A cable trough runs round the back of a robot's turret and needs a removable lid against spilt drinks. Datum: the turret's axis and the trough's flat rim; x right, y back.

- The rim's outer radius is 217 mm. Left of the column (its side at x = -84), the rim slopes down 16° forward of y = 35 and ends at y = -66.
- On the right the trough ends on a line through (153, 44) and (237, 146).
- A 130 mm square motor stands through it, centred at (0, 92).
- M5 threads: on the flat at radius 206 mm, at 38, 72, 106 and 140°; on the slope, at x and distance from the knee: -206/19, -205/49, -203/68, -196/89, -96/21, -96/89.
- An M36 conduit fitting at -152/57 on the slope, flexed by the arm; a doubling plate backs it.
- A 24 mm grommet at (94, 80).
- The trough's floor has three 8 mm drains.
- 300 a year.

One sheet with one bend follows both parts of the rim. The 16° fold crosses only the left wing, about 126 mm long, so an ordinary press brake makes it and no forming tool is needed for 300 a year.

I use 2 mm DC01, laser-cut and powder-coated. The doubling plate takes the extra stiffness for the conduit, so the whole cover need not be thicker. The outline stops at 216 mm radius, 1 mm inside the rim. The notch is 138 mm wide and leaves 4 mm at each side of the motor, and it is open to the front. Drink can run through this gap into the trough, and leaves it by the drains.

Ten holes of 5.5 mm take the M5 screws, a 36.5 mm hole the conduit fitting, and a 24 mm hole the grommet. All are cut in the flat with the outline, so their places agree with each other.

The model, in FreeCAD:

```python
"""Shelf cover."""

import math

import FreeCAD as App
import Part
from FreeCAD import Vector

SHEET = 2
CLEARANCE = {3: 3.4, 4: 4.5, 5: 5.5, 6: 6.6, 8: 9, 10: 11, 14: 15.5}
TUB_R = 217
TUB_RIM = 22
RAMP_Y = 35
RAMP_ANGLE = 16
RAMP_END = -66
BUTTRESS_X = 84
GEAR_MODULE = 2
GEAR_TEETH = 70
PINION_TEETH = 22
MOTOR_1_Y = GEAR_MODULE * (GEAR_TEETH + PINION_TEETH) / 2
FITTING_AT = (-152, -22)
FITTING_THREAD = 36
LEAD_HOLE_D = 24
MOTOR_1_LEADS = (94, 80)
X, Z = Vector(1, 0, 0), Vector(0, 0, 1)


def polar(r, angle):
    return r * math.cos(math.radians(angle)), r * math.sin(math.radians(angle))


def block(x0, x1, y0, y1, z0, z1):
    return Part.makeBox(x1 - x0, y1 - y0, z1 - z0, Vector(x0, y0, z0))


def folded(blank, side):
    """A flat blank, its ramp bent down along RAMP_Y."""
    k = 0.38
    radius = SHEET
    allowance = math.radians(RAMP_ANGLE) * (radius + k * SHEET)
    y0, y1 = RAMP_Y - allowance / 2, RAMP_Y + allowance / 2
    centre = Vector(0, y1, -radius)

    body = blank.common(block(-1000, 1000, y1, 1000, -1, SHEET + 1))
    leg = blank.common(block(-1000, 1000, -1000, y0, -1, SHEET + 1))
    leg.translate(Vector(0, allowance, 0))
    leg.rotate(centre, X, RAMP_ANGLE)

    rim = -math.sqrt((TUB_R - 1) ** 2 - y1 ** 2)
    corners = [(rim, 0), (side, 0), (side, SHEET), (rim, SHEET), (rim, 0)]
    section = Part.Face(Part.makePolygon([Vector(x, y1, z) for x, z in corners]))
    arc = section.revolve(centre, X, RAMP_ANGLE)
    return body.fuse([arc, leg]).removeSplitter()


SHELF_SCREWS = [polar(TUB_R - TUB_RIM / 2, a) for a in (38, 72, 106, 140)]
RAMP_SCREWS, FITTING_PLATE_SCREWS = [(-206, 16), (-205, -14), (-203, -33), (-196, -54)], [(-96, -54), (-96, 14)]
MOTOR_1_NOTCH = 69


def shelf_cover():
    side, notch, rear = -BUTTRESS_X - 3, MOTOR_1_NOTCH, MOTOR_1_Y + MOTOR_1_NOTCH
    plan = [(side, RAMP_END + 3), (side, 44), (-notch, 44), (-notch, rear), (notch, rear), (notch, 44), (152, 44), (238, 146), (238, 238), (-238, 238), (-238, RAMP_END + 3)]
    blank = Part.Face(Part.makePolygon([Vector(x, y, 0) for x, y in plan + plan[:1]])).extrude(Z * SHEET)
    corners = [
        e for e in blank.Edges
        if abs(abs(e.CenterOfMass.x) - notch) < 0.01 and abs(e.CenterOfMass.y - rear) < 0.01
    ]
    blank = blank.makeFillet(4, corners)
    blank = blank.common(Part.makeCylinder(TUB_R - 1, SHEET + 2, Vector(0, 0, -1)))

    holes = [(CLEARANCE[5], SHELF_SCREWS + RAMP_SCREWS + FITTING_PLATE_SCREWS), (FITTING_THREAD + 0.5, [FITTING_AT]), (LEAD_HOLE_D, [MOTOR_1_LEADS])]
    blank = blank.cut([Part.makeCylinder(d / 2, SHEET + 2, Vector(x, y, -1)) for d, points in holes for x, y in points])
    return folded(blank, side)


result = shelf_cover()
Part.show(result)
```
